Inside the right outer wing of a drone, thin 1.05 mm plastic skins need backing between two ribs 784.5 apart, ahead of the aileron. Gusts load them with about 0.9 kPa.

x runs outboard from the inner rib, y aft from the spar, z up from the chord. The section runs from y = -90 to 209 at the inner rib, 25.6 above and 11.5 below the chord. At the outer rib it runs from -40 to 171, 17.4 above and 9.4 below. The aileron's nose swings up to y = 105.

The spar is 28 across at z = 7.5 up to x = 123, then 16 across at z = 3.8. Two 3 mm hinge arms at x = 237 and 517 run aft from 22 mm eyes on the spar. Three 2 mm leads run along y = 48. At x = 81 a 4 mm air probe enters the leading edge; two hoses join it to a sensor, 24 × 20 × 9, on the inner rib at y = -33. The spar is fitted first. 150 a year.

The skins need support along their whole length, not just at ribs, so I fill the bay with one moulded piece of rigid foam, 150 kg/m³. Solid, it would weigh roughly half a kilogram. Hollowed from below, it keeps only what works.

A roof 5 mm thick inboard and 4 mm outboard, thinner over the 28 mm tube, lies under the upper skin. Webs beside the spar and at the back stand on the lower skin and tie the two together. The nose stays solid for 13 to 14 mm behind the leading edge, where the skins meet.

The spar's saddles are open below, so the core is laid over the tube from above and bonded; the saddle steps from 28 to 16 mm just past x = 123. The channels between the webs carry the leads. Channels and saddles open downward with 3° of draft, which also lets the piece leave its mould.

The rear web ends at y = 103, clear of the aileron, and closes the wing there. Slots 3 mm wide take the hinge arms, and a 10 mm notch in the nose passes probe and hoses.

The model, in CadQuery:

```python
"""Aileron core right. Drawn as the left one, then mirrored. x = 0 is the drone's middle, not the inner rib:
that rib's face lies at x = 1277 as drawn, and at x = -1277 in the result, whose outboard end points to -x."""

import math
import cadquery as cq

skin = 1.05
root_foil = (-95, 215, 26.5, 11.5)  # leading edge, trailing edge, height above and depth below the chord
tip_foil = (-22, 160, 14.5, 8.5)
trailing = 1.3
pod_x = 782
outer_root = pod_x + 25
outer_end = 2215
pitot_x = 1358
spar_z = 7.5
tip_spar_z = 3.8
outer_spar = (28, 1.2)
tip_spar = (16, 1.2)
outer_spar_span = (560, 1400)
core_wall = 5
core_nose = 14
core_draft = 3
aileron_hinge = (115, 3.2)
servo_rib_x, hinge_rib_x, hinge_rib_t = 1274, 2061.5, 3
hinge_arm_xs, hinge_arm_half, cove_y = (1514, 1794), 6.5, aileron_hinge[0] - 12
hinge_arm_eye = tip_spar[0] / 2 + 3


def spread(start, end, count):
    return [start + (end - start) * k / (count - 1) for k in range(count)]


def curve(points):
    return cq.Edge.makeSpline(points, parameters=list(range(len(points))))


def closed(*runs):
    """A wire of curves through runs of points, with straight lines between the runs."""
    edges = []
    for run, following in zip(runs, (*runs[1:], runs[0])):
        if len(run) > 1:
            edges.append(curve(run))
        if (run[-1] - following[0]).Length > 1e-6:
            edges.append(cq.Edge.makeLine(run[-1], following[0]))
    return cq.Wire.assembleEdges(edges)


def foil_height(foil, u, side):
    """Height of the upper (1) or lower (-1) surface at the share u of the chord; the lower one is fuller in front."""
    v = u if side > 0 else 1.5 * u / (1 + 0.5 * u)
    shape = 2.969 * math.sqrt(v) - 1.26 * v - 3.516 * v ** 2 + 2.843 * v ** 3 - 1.036 * v ** 4
    return side * (foil[2 if side > 0 else 3] * shape + trailing * u)


def foil_line(x, foil, side, inset, end):
    """One surface of a wing section at x, from the leading edge to y = end."""
    length = end - foil[0]
    chord = foil[1] - foil[0]

    def at(a):
        run = length * (1 - math.cos(a))
        return cq.Vector(x, foil[0] + run, foil_height(foil, run / chord, side))

    points = [cq.Vector(x, foil[0] + inset, 0)]
    for a in spread(0, math.pi / 2, 17)[1:]:
        way = (at(a + 0.001) - at(a - 0.001)).normalized()
        points.append(at(a) + cq.Vector(0, way.z, -way.y) * (side * inset))
    return points


def foil_wire(x, foil, inset, end):
    return closed(foil_line(x, foil, 1, inset, end), foil_line(x, foil, -1, inset, end)[::-1])


def wing_foil(x):
    """Leading edge, trailing edge, height and depth at x: the outer wing tapers on gentle curves."""
    t = max(abs(x) - outer_root, 0) / (outer_end - outer_root)
    return [root + (tip - root) * t ** power for root, tip, power in zip(root_foil, tip_foil, (2.5, 2, 2, 2))]


def wing_height(x, y, side):
    foil = wing_foil(x)
    return foil_height(foil, (y - foil[0]) / (foil[1] - foil[0]), side)


core_floor = -15
core_lean = math.tan(math.radians(core_draft))


def core_channel(span, front, back, wall):
    """The room between two webs. Without front it begins behind the nose."""
    def section(x):
        ys = spread(wing_foil(x)[0] + core_nose + wall - core_wall if front is None else front, back, 7)
        roof = [cq.Vector(x, y, wing_height(x, y, 1) - skin - wall) for y in ys]
        feet = [
            [cq.Vector(x, p.y + way * core_lean * (p.z - core_floor), core_floor)]
            for p, way in ((roof[-1], 1), (roof[0], -1))
        ]
        return closed(roof, *feet)

    return cq.Workplane(obj=cq.Solid.makeLoft([section(x) for x in spread(*span, 4)]))


def core_saddle(span, y, z, d):
    """Open below, so that the core is laid over the spar."""
    r, flare = d / 2, core_lean * (z - core_floor)
    return (
        cq.Workplane("YZ", origin=(span[0], 0, 0))
        .moveTo(y - r, z)
        .threePointArc((y, z + r), (y + r, z))
        .lineTo(y + r + flare, core_floor)
        .lineTo(y - r - flare, core_floor)
        .close()
        .extrude(span[1] - span[0])
    )


aileron_core_span = (servo_rib_x + hinge_rib_t, hinge_rib_x)


def aileron_core_hollows():
    start, end, step = aileron_core_span[0] - 3, aileron_core_span[1] + 3, outer_spar_span[1] + 1
    hollows = [
        core_saddle((start, step), 0, spar_z, outer_spar[0]),
        core_saddle((step - 1, end), 0, tip_spar_z, tip_spar[0]),
    ]
    for span, spar, wall in (
        ((start, step + core_wall + 2), outer_spar, core_wall),
        ((step + core_wall, end), tip_spar, core_wall - 1),
    ):
        web = spar[0] / 2 + wall + 1.5
        hollows += [core_channel(span, None, -web, wall), core_channel(span, web, cove_y - wall - 1, wall)]
    eye, shank = tip_spar_z + hinge_arm_eye + 0.5, aileron_hinge[1] + hinge_arm_half + 0.5
    slot = [
        (-hinge_arm_eye - 0.5, core_floor - 1),
        (-hinge_arm_eye - 0.5, eye),
        (2, eye),
        (22, shank),
        (cove_y + 1, shank),
        (cove_y + 3, core_floor - 1),
    ]
    for x in hinge_arm_xs:
        hollows.append(cq.Workplane("YZ", origin=(x, 0, 0)).polyline(slot).close().extrude(hinge_rib_t))
    return hollows


def make_aileron_core_left():
    """Its rear web closes the wing ahead of the aileron; its nose is notched for the airspeed probe."""
    sections = [foil_wire(x, wing_foil(x), skin, cove_y) for x in spread(*aileron_core_span, 4)]
    body = cq.Workplane(obj=cq.Solid.makeLoft(sections))
    for hollow in aileron_core_hollows():
        body = body.cut(hollow)
    notch = cq.Workplane("XY", origin=(pitot_x, pitot_y - 5, 0)).box(
        10, core_nose + 11, 60, centered=(True, False, True)
    )
    return body.cut(notch)


pitot_y = wing_foil(pitot_x)[0]

result = make_aileron_core_left().mirror("YZ")
```
